Between a servo motor's shaft and its encoder spindle floats a disc that passes on the angle and lets the two axes lie slightly apart.

Datum: the disc's middle plane and axis.

- A steel hub on each side, 16 mm in diameter, with faces 6 mm apart.
- Each hub has two lugs on opposite sides, 3 mm high, running from 4 to 8 mm radius. One is 5 mm wide, the other 3 mm. The second hub is turned 90° to the first.
- No play in turning: any play is an error in measured position.
- About 1 mm of free play along the shaft.
- The lugs are engaged blind, when the encoder is offered up.
- About 110 °C at rated load, without lubrication.
- The torque is only that of a small spindle.

Yearly need: 60,000.

The heat rules out most cheap plastics: at 110 °C the slots must still hold their width. PPSU stays stiff well above that and can be moulded.

The disc is 16 mm across and 5 mm thick, which leaves 1 mm between the hubs' faces, with an 8 mm hole through the middle.

Each face has a wide and a narrow slot, and the two faces are 90° apart. The disc can therefore slide along one hub's lugs one way and along the other's the other way, which takes up the offset between the axes. The slots are 3.1 mm deep, so a 3 mm lug never bottoms.

Zero play needs a light grip: the slots are 4.96 and 2.96 mm wide, 0.04 mm under the lugs. Moulding alone would not hold that, so the slots are moulded narrow and milled to width. Lead-ins of 0.6 mm at each mouth guide the lugs in when nobody can see them.

CAD program (build123d, mm):

```python
"""Coupling bushing."""

from functools import cache
from build123d import *

STUB = 8
COUPLING = 16
LUG_HEIGHT = 3
BUSHING_LENGTH = 5
WIDE_LUG, NARROW_LUG = 5, 3  # the coupling closes at one angle only, so a refitted encoder keeps its commutation offset


def outline(points, plane=Plane.XY):
    """A polygon; a third number rounds that corner."""
    with BuildSketch() as sketch:
        with BuildLine():
            Polyline([p[:2] for p in points], close=True)
        make_face()
        for radius in sorted({p[2] for p in points if len(p) > 2}):
            spots = [Vector(p[:2]) for p in points if p[2:] == (radius,)]
            fillet([v for v in sketch.vertices() if any((Vector(v) - s).length < 1e-5 for s in spots)], radius)
    face = sketch.face()
    return plane * (face if face.normal_at().Z > 0 else -face)


LUG_GRIP = 0.04
SLOT_LEAD_IN = 0.6
SLOT_FLOOR = BUSHING_LENGTH / 2 - LUG_HEIGHT - 0.1


@cache
def make_coupling_bushing(stock=0):
    """The sliding disc of the Oldham coupling, about its middle: no play in turning, and 1 mm of play along the shaft."""
    with BuildPart() as bushing:
        Cylinder(COUPLING / 2, BUSHING_LENGTH)
        Hole(STUB / 2)
        for lug, reach in ((WIDE_LUG, -COUPLING), (NARROW_LUG, COUPLING)):
            flank, top, floor = (lug - LUG_GRIP) / 2, BUSHING_LENGTH / 2, stock or SLOT_FLOOR  # moulded, the slots stop short of the parting
            side = [(flank - stock, floor), (flank - stock, top - SLOT_LEAD_IN - stock), (flank + SLOT_LEAD_IN, top)]
            with Locations(Rotation(0, 0, 0), Rotation(0, 180, -90)):
                add(Solid.extrude(outline([*side, *((-y, z) for y, z in side[::-1])], Plane.YZ), (reach, 0, 0)), mode=Mode.SUBTRACT)
    return bushing.part


result = make_coupling_bushing()
```
